Each of the four motors of a toy quadcopter stands in a holder that is also the landing foot. Measure from the floor (z = 0) and the motor's axis, x outboard, in mm.

Requirements:
- carry a motor can of 7.0 diameter whose lower end is at z 9.2, and let air reach it;
- let two 0.6 leads out of the motor's lower end and up its inboard side, about 4.2 from the axis;
- push on from below and catch on two tabs of the holder above: 4.6 wide, outer faces at y ±4.6, reaching down to z 15.6, with barbs 0.5 proud at z 16.5; come off again by hand;
- end below z 19.8, where the upper holder begins;
- stand steadily along x, and survive a landing of 8 N on any single point of contact.

Quantity: 200,000 a year.

The foot is a fork with two 3 mm balls, 8.2 mm either side of the axis. If one ball takes all 8 N, its leg bends. The leg tapers from 2.7 to 1.3 mm toward the ball, which keeps the stress nearly even along it, about 30 MPa at the middle. PA6 takes that and is tough enough for the catch.

The can sits in a 7.12 mm bore, gripped by four ribs on a 6.91 mm circle. It stands on a ledge on the outboard side only, so 1.3 mm stays free below the rest of it for the leads to turn. They rise through a channel in the inboard spine that is open at the top. Two slots a side let air in.

At the top, collars on both flanks pass over the tabs and lie above their barbs. A 3 mm gap parts the collars so that they can spring.

The injection mould parts through the spines and both legs, and one slide from above cores the bore.

CAD program (CadQuery, mm):

```python
"""Lower cage."""

import cadquery as cq

MOTOR_D, MOTOR_L, MOTOR_Z = 7, 20, 29.2
CAGE_R = 4.6
CAGE_BORE = 7.12
GRIP_D, GRIP_R, GRIP_ANGLE, GRIP_L, GRIP_LEAD = 6.91, 0.4, 28, 5.8, 1.2  # four ribs in each cage grip the can, in a seat without draft
SPINE_W, SPINE_OUT = 4.3, 5.7
SLOT_H, SLOT_PITCH = 1.6, 2.9
TAB_W = 4.6
TAB_Z = 15.6
TAB_PLAY = 0.12
LOWER_Z0, LOWER_FLOOR, LOWER_SLOT_Z, LOWER_SPINE_Z = 7.1, 0.8, 9.9, 14.2
COLLAR_Z0, COLLAR_Z1, COLLAR_R, COLLAR_W, COLLAR_GAP = 16.95, 18.3, 6.1, 7.2, 3
LEDGE_X = 2.4  # the motor stands on it
LEAD_WAY_W, LEAD_WAY_OUT = 1.5, 5  # channel for the motor's leads
BALL_D, BALL_X, LEG_X, LEG_D0, LEG_D1 = 3, 8.2, 2.4, 2.7, 1.3


def cage_slots(first_z, count):
    """Cooling slots on both flanks, from spine to spine."""
    return (
        cq.Workplane("XZ")
        .workplane(offset=SPINE_W / 2)
        .pushPoints([(0, first_z + k * SLOT_PITCH) for k in range(count)])
        .rect(2 * CAGE_R, SLOT_H - 0.1)
        .extrude(3, taper=-2)
        .mirror("XZ", union=True)
    )


def grip_ribs(seat_z):
    """Four ribs behind the spines, standing at this height, each with a lead-in."""
    rib = (
        cq.Workplane("XZ", origin=(GRIP_D / 2 + GRIP_R, 0, seat_z))
        .polyline([(0, 0), (GRIP_R, 0), (GRIP_R, GRIP_L), (GRIP_R / 4, GRIP_L + GRIP_LEAD), (0, GRIP_L + GRIP_LEAD)])
        .close()
        .revolve(360, (0, 0), (0, 1))
    )
    ribs = cq.Workplane("XY")
    for spine in (0, 180):
        for side in (1, -1):
            ribs = ribs.union(rib.rotate((0, 0, 0), (0, 0, 1), spine + side * GRIP_ANGLE))
    return ribs


def lower_cage_bore():
    """Room for the motor, its leads and the upper cage's tabs, open upward."""
    floor, window, top = LOWER_Z0 + LOWER_FLOOR, TAB_Z - 0.4, COLLAR_Z1 + 1
    bore_r, seat_top = CAGE_BORE / 2, floor + GRIP_L + 0.2
    room = (
        cq.Workplane("XZ")
        .polyline([(0, floor), (bore_r, floor), (bore_r, seat_top), (bore_r + 0.06, top), (0, top)])
        .close()
        .revolve(360, (0, 0), (0, 1))
    )
    ledge = cq.Workplane("XY", origin=(LEDGE_X, 0, floor)).box(
        2, MOTOR_D, MOTOR_Z - MOTOR_L - floor, centered=(False, True, False)
    )
    room = room.cut(ledge).cut(grip_ribs(floor))
    # channel for the leads, which opens upward
    flank = [(LEAD_WAY_W / 2, floor), (LEAD_WAY_W / 2 + 0.15, LOWER_SPINE_Z - 1), (COLLAR_GAP / 2 - 0.1, window)]
    lead_way = (
        cq.Workplane("YZ")
        .polyline(flank + [(-y, z) for y, z in flank[::-1]])
        .close()
        .extrude(-LEAD_WAY_OUT)
    )
    above = cq.Workplane("XY", origin=(0, 0, window))
    tabs = above.rect(TAB_W + 3 * TAB_PLAY, 2 * (CAGE_R + TAB_PLAY)).extrude(top - window)
    gap = above.rect(2 * SPINE_OUT + 1, COLLAR_GAP).extrude(top - window)  # parts the collars, so that they spring
    return room.union(lead_way).union(tabs).union(gap)


def make_lower_cage():
    cage = cq.Workplane("XY", origin=(0, 0, LOWER_Z0)).circle(CAGE_R).extrude(COLLAR_Z1 - LOWER_Z0)
    # collars
    collar_plane = cq.Workplane("XY", origin=(0, 0, COLLAR_Z0))
    collars = (
        collar_plane.circle(COLLAR_R)
        .extrude(COLLAR_Z1 - COLLAR_Z0)
        .intersect(collar_plane.rect(COLLAR_W, 3 * COLLAR_R).extrude(COLLAR_Z1 - COLLAR_Z0))
        .edges("|Z")
        .fillet(0.6)
    )
    # spines
    spines = (
        cq.Workplane("XY", origin=(0, 0, (LOWER_Z0 + LOWER_SPINE_Z) / 2))
        .box(2 * SPINE_OUT, SPINE_W, LOWER_SPINE_Z - LOWER_Z0)
        .edges("|Y")
        .fillet(0.4)
    )
    cage = cage.union(collars).union(spines).cut(cage_slots(LOWER_SLOT_Z, 2))
    # forked foot
    hip, toe = cq.Vector(LEG_X, 0, LOWER_Z0 + LOWER_FLOOR), cq.Vector(BALL_X, 0, BALL_D / 2)
    leg = cq.Workplane(obj=cq.Solid.makeCone(LEG_D0 / 2, LEG_D1 / 2, (toe - hip).Length, hip, toe - hip))
    leg = leg.union(cq.Workplane("XY", origin=toe.toTuple()).sphere(BALL_D / 2))
    cage = cage.union(leg).union(leg.mirror("YZ"))
    return cage.cut(lower_cage_bore())


result = make_lower_cage()
```
